Six of these stand inside a screw feeder's drum, lift loose M3 x 8 screws from the bottom and let them fall into a catch near the middle. The drum turns at 12 rpm about a level axis. Inside it is 137 mm across and 69.5 deep, open in front and closed by a steel plate at the back. The catch is 41 wide, centred above the axis, and with the track below it fills the middle out to a radius of 35. Each vane leans 45 degrees forward from the radius, in the sense of rotation. Steel screws begin to slide at a slope of about 17 degrees. Production takes 1,800 a year.

With its lean of 45 degrees, a vane is level when it has risen 45 degrees past the drum's side, and screws start to slide at about 62. I make it 18.5 mm wide. Its inner edge then runs at a radius of 56 mm, 13 degrees ahead of its foot, and stands only 14 mm beside the axis when the screws leave, inside the catch's half width of 20. It also clears the catch and track by about 20 mm.

The part is a flat blank, laser-cut from 1.5 mm 304. The screws scrape along it all day, and bare stainless has no coating to shed into the feed. It is TIG welded to the back plate by its end.

At 66 mm long it stops 3.5 mm short of the drum's open rim. The free inner corner is rounded by 4 mm.

CAD program (FreeCAD, mm):

```python
"""Drum vane."""

import FreeCAD as App
import Part
from FreeCAD import Vector

PANEL_T = 1.5
VANE_W = 18.5
VANE_L = 66


def make_drum_vane():  # leans forward, so that it carries screws up over the track
    vane = Part.makeBox(VANE_W, PANEL_T, VANE_L, Vector(-VANE_W, -PANEL_T / 2, 0))
    corner = Vector(-VANE_W, 0, VANE_L)
    edges = [e for e in vane.Edges if e.CenterOfMass.distanceToPoint(corner) < 0.001]
    return vane.makeFillet(4, edges)


result = make_drum_vane()
Part.show(result)
```
